Each of a drone's four propellers turns in a ring-shaped duct that guards it and guides its air. At 300 drones a year that is 1,200 ducts, and one shape should fit all four corners.

Use the motor's axis and the top of its 3 mm thick arm as datum. The 76.2 mm propeller turns 15 mm up, with at most 1.5 mm round its tips. Inside its circle nothing may stand higher than 9 mm. The arm offers 2.2 mm holes 40 mm outboard, and 37 mm inboard at 7.5 mm to either side.

The next duct's axis is 90 mm away. From 25 mm up, the body's roof plate comes within 43.2 mm of the axis. The duct will brush walls and people outdoors and must spring back. It has to come off with a hand tool. Our printer cannot run flexible plastics.

The duct is moulded in impact-grade polypropylene, UV-stabilised for outdoor use. TPU would spring back after a bump too, but is too soft for a guard: a light side push, about 1 N, can bring a TPU wall across the 1.3 mm gap to the propeller. At about 1,200 MPa against TPU's 50, polypropylene is 24 times as stiff, so the same shape takes about 24 N, and a wall this thin still springs back. A hard knock can still bring it to the propeller. Polypropylene is too stiff to be pulled out of a mould past the outboard boss, so the mould's outside opens sideways, in two halves.

The throat is 78.4 mm at the base. With 0.6° of draft it leaves about 1.3 mm round the tips at 15 mm height. The wall is 1.1 mm, thinning to 0.95 mm where the flare begins at 14 mm. The flare opens to an 85 mm lip at 25.6 mm, which leaves 5 mm to the next duct and 0.7 mm to the roof plate. A bead 82 mm across stiffens the base.

Thread-forming 2 x 8 mm screws come up through the arm and enter 5 mm. A 6.6 mm boss outboard and a 6.2 mm foot inboard roof their blind 1.6 mm pilot holes, well below the propeller. A pocket from below, between the foot's two holes, keeps its walls even for moulding.

The part in build123d (millimetres):

```python
"""Duct, moulded in UV-stabilised impact-grade polypropylene. Stands on z = 0, with the boss toward +x and the foot toward -x."""

import math
from build123d import *

LEAD_IN = 0.3  # round the mouths of the pilot holes
DRAFT = 0.6  # degrees, on the throat, foot, boss and pocket
DRAFT_SLOPE = math.tan(math.radians(DRAFT))
DUCT_TIP_SCREW = (40, 0)
DUCT_FOOT_SCREW = (-37, 7.5)
THROAT_D = 78.4  # at the base: 1.1 more all round than a 76.2 propeller; draft makes it 1.3 at the tips' height
LIP_D = 85
DUCT_H = 25.6
DUCT_WALL = 1.1
LIP_WALL = 1.1
LIP_LAND = 0.6
FLARE_Z = 14
BEAD_D = 82
BEAD_H = 2.2
BEAD_CHAMFER = 0.4
BOSS_D = 5
BOSS_H = 6.6
BOSS_DOME_R = 2.2
BOSS_BLEND = 0.8
FOOT_R = 35.2
FOOT_H = 6.2
FOOT_FACE_W = 19
FOOT_END_SLOPE = 35
FOOT_BLEND = 2
FOOT_CORE = (2.4, 8.4, 5)  # a pocket from below, between the pilot holes, keeps the walls even
PILOT_D = 1.6
PILOT_DEPTH = 5.6
UP = (Align.CENTER, Align.CENTER, Align.MIN)
OVER = (180, 0, 0)
UNDERSIDE = Plane.XY.rotated(OVER)


def flipped(points, sx=1, sy=-1):
    return [(sx * x, sy * y, *rest) for x, y, *rest in points]


def whole(half):
    """A right half and its mirror image, as one run of corners."""
    return half + flipped(half)[::-1]


def pair(point):
    return whole([point])


def on_circle(vertices, radius):
    return [v for v in vertices if abs(math.hypot(v.X, v.Y) - radius) < 1e-4 and abs(v.Y) > 1e-4]


DUCT_SCREWS = [DUCT_TIP_SCREW, *pair(DUCT_FOOT_SCREW)]

bore, lip, bead = THROAT_D / 2, LIP_D / 2, BEAD_D / 2
skin, waist = bore + DUCT_WALL, bore + FLARE_Z * DRAFT_SLOPE
face_x, face_y = -math.sqrt(FOOT_R ** 2 - (FOOT_FACE_W / 2) ** 2), FOOT_FACE_W / 2
slope = math.tan(math.radians(90 - FOOT_END_SLOPE))
core_w, core_l, core_h = FOOT_CORE
with BuildPart() as duct:
    with BuildSketch(Plane.XZ):
        with BuildLine():
            Polyline((waist, FLARE_Z), (bore + FOOT_H * DRAFT_SLOPE, FOOT_H), (0, FOOT_H), (0, 0), (skin, 0), (skin, FLARE_Z))
            TangentArc((skin, FLARE_Z), (lip, DUCT_H - LIP_LAND), tangent=(0, 1))
            Polyline((lip, DUCT_H - LIP_LAND), (lip, DUCT_H), (lip - LIP_WALL, DUCT_H))
            TangentArc((waist, FLARE_Z), (lip - LIP_WALL, DUCT_H), tangent=(DRAFT_SLOPE, 1))
        make_face()
    revolve(axis=Axis.Z)
    with BuildSketch(mode=Mode.PRIVATE) as foot:
        Polygon(*whole([(face_x + 1, face_y - 1 / slope), (-skin, face_y + (skin + face_x) / slope)]), align=None)
        Circle(FOOT_R, mode=Mode.SUBTRACT)
    with BuildSketch() as throat:
        Circle(bore)
        add(foot.sketch, mode=Mode.SUBTRACT)
        fillet([v for v in on_circle(throat.vertices(), bore) + on_circle(throat.vertices(), FOOT_R) if v.X < 0], FOOT_BLEND)
    extrude(amount=FOOT_H, taper=-DRAFT, mode=Mode.SUBTRACT)
    with BuildPart(mode=Mode.PRIVATE) as boss:
        Cone(BOSS_D / 2, BOSS_D / 2 - BOSS_H * DRAFT_SLOPE, BOSS_H, align=UP)
        fillet(boss.edges().sort_by(Axis.Z)[-1], BOSS_DOME_R)
    with Locations(DUCT_TIP_SCREW):
        add(boss.part)
    fillet([e for e in duct.edges().filter_by(GeomType.BSPLINE) if e.center().X > bore + DUCT_WALL / 2], BOSS_BLEND)
    with BuildSketch(Plane.XZ):
        Polygon((skin, 0), (bead, 0), (bead, BEAD_H - BEAD_CHAMFER), (bead - BEAD_CHAMFER, BEAD_H), (skin, BEAD_H), align=None)
    revolve(axis=Axis.Z)
    with BuildSketch():
        with Locations((-(FOOT_R + skin) / 2, 0)):
            SlotOverall(core_l, core_w, rotation=90)
    extrude(amount=core_h, taper=DRAFT, mode=Mode.SUBTRACT)
    with Locations(UNDERSIDE), Locations(*DUCT_SCREWS):
        CounterSinkHole(PILOT_D / 2, PILOT_D / 2 + LEAD_IN, PILOT_DEPTH, 90)

result = duct.part
```
